- Carries a guard roller at the tip of a squeegee, so that the machine rolls along walls instead of scraping them.
- Roller: plastic, 52 mm across, 22 mm high, bore 10.2 mm. It must spin freely after the screw is tight.
- Below: an aluminium beam, 21 mm wide at this point, with an M6 thread. Rubber blades end level with its top, and the roller overhangs them without touching.
- Above: an 18 mm washer under an M6 screw.
- Side load: up to 350 N at mid-height of the roller, the machine's full rated thrust.
- Always wet. Two per machine, 600 a year.

If the screw clamped the roller itself, it wouldn't turn. The sleeve takes the clamping force: it is 26.3 mm tall, and the roller on it keeps 0.3 mm of end play under the washer.

It is turned from stainless 303, which cuts cleanly and doesn't rust in the wet. The barrel is 10 mm across for the roller's 10.2 mm bore, and a 6.4 mm hole passes the screw.

At the foot is a flange 17 mm across and 4 mm high. It lifts the roller clear of the blades, spreads the clamping force on the soft beam, and still fits on its 21 mm width.

A wall pushes with 350 N about 11 mm above the flange. The barrel alone would see 3,850 N mm / 82 mm³ = 47 MPa, before the screw inside helps. A small chamfer at the top guides the roller on.

CAD program (FreeCAD, mm):

```python
"""Roller sleeve."""

import FreeCAD as App
import Part
from FreeCAD import Vector

ROLLER_H = 22
ROLLER_LIFT = 4


def turned(*profile):
    """A body of revolution about z, from points (radius, z)."""
    points = [Vector(r, 0, z) for r, z in profile]
    face = Part.Face(Part.makePolygon(points + points[:1]))
    return face.revolve(Vector(0, 0, 0), Vector(0, 0, 1), 360)


top = ROLLER_LIFT + ROLLER_H + 0.3
result = turned((3.2, 0), (8.5, 0), (8.5, ROLLER_LIFT), (5, ROLLER_LIFT), (5, top - 0.4), (4.6, top), (3.2, top))
Part.show(result)
```
